Fingers wear the front of a small controller round its keys, and this part protects it. It lies on a flat acrylic face, 115 mm square. From the face's centre, in mm: a display pane of 33 × 14 sits flush in a slightly larger opening at (-22, 19), and the 0.2 gap round it should be hidden. Three keys of 11 × 10, their corners rounded to a radius of 1, stand 1.5 proud at y = -30, x = 10, 24 and 38, and move 0.3. Seven round lamps, 2.9 in diameter, stand 0.3 proud: four at y = -3, from x = -39 at 11.5 pitch, and three at x = 10, y = 22, 13 and 4. Keys and lamps must stay free and the display readable. The face is wiped clean now and then, behind a window, at -25 to 55 °C. 200 are wanted yearly.

Self-adhesive polyester film resists rubbing and wiping, and sticks to the flat face without other fixings. At this volume it is cut by laser and needs no die.

It is 0.25 mm thick. The lamps stand 0.3 mm proud, so their tips end almost level with it, while the keys still rise 1.25 mm above it.

The film is as wide as the face, 115 mm, which leaves no side edge to catch a finger. Its height of 76 mm takes in the display, the lamps and the keys, with 2.7 mm of film left below the key openings.

The display opening is 32 × 13 mm. It laps 0.5 mm over the pane all round and so covers the gap. Key openings of 11.6 × 10.6 mm leave 0.3 mm a side, and the lamps have 3.5 mm holes.

CAD program (FreeCAD, mm):

```python
"""Key membrane. Wear film round the keys and lights."""

import FreeCAD as App
import Part
from FreeCAD import Vector

FASCIA_W = 115
MEMBRANE_H, MEMBRANE_T = 76, 0.25
DISPLAY_AT, DISPLAY_W, DISPLAY_H = (-22, 19), 33, 14
KEYS = [(10 + 14 * k, -30) for k in range(3)]
KEY_W = 11
KEY_H = 10
STEP_LEDS = [(-39 + 11.5 * k, -3) for k in range(4)]
STATUS_LEDS = [(10, 22 - 9 * k) for k in range(3)]  # lead, lag, alarm
LED_HOLE = 3.5


def centred_box(x, y, w, h):
    """Box of the membrane's thickness, centred on x, y and standing on z = 0."""
    return Part.makeBox(w, h, MEMBRANE_T, Vector(x - w / 2, y - h / 2, 0))


def face_openings(display_lap):
    """Display window, key holes and light holes; the window is smaller by the lap all round."""
    openings = [
        centred_box(*DISPLAY_AT, DISPLAY_W - 2 * display_lap, DISPLAY_H - 2 * display_lap)
    ]
    for x, y in KEYS:
        key = centred_box(x, y, KEY_W + 0.6, KEY_H + 0.6)
        corners = [e for e in key.Edges if abs(e.Vertexes[0].Z - e.Vertexes[1].Z) > MEMBRANE_T / 2]
        openings.append(key.makeFillet(1.3, corners))
    for x, y in STEP_LEDS + STATUS_LEDS:
        openings.append(Part.makeCylinder(LED_HOLE / 2, MEMBRANE_T, Vector(x, y, 0)))
    return openings


membrane = centred_box(0, 0, FASCIA_W, MEMBRANE_H)
membrane = membrane.cut(face_openings(0.5))

result = membrane
Part.show(result)
```
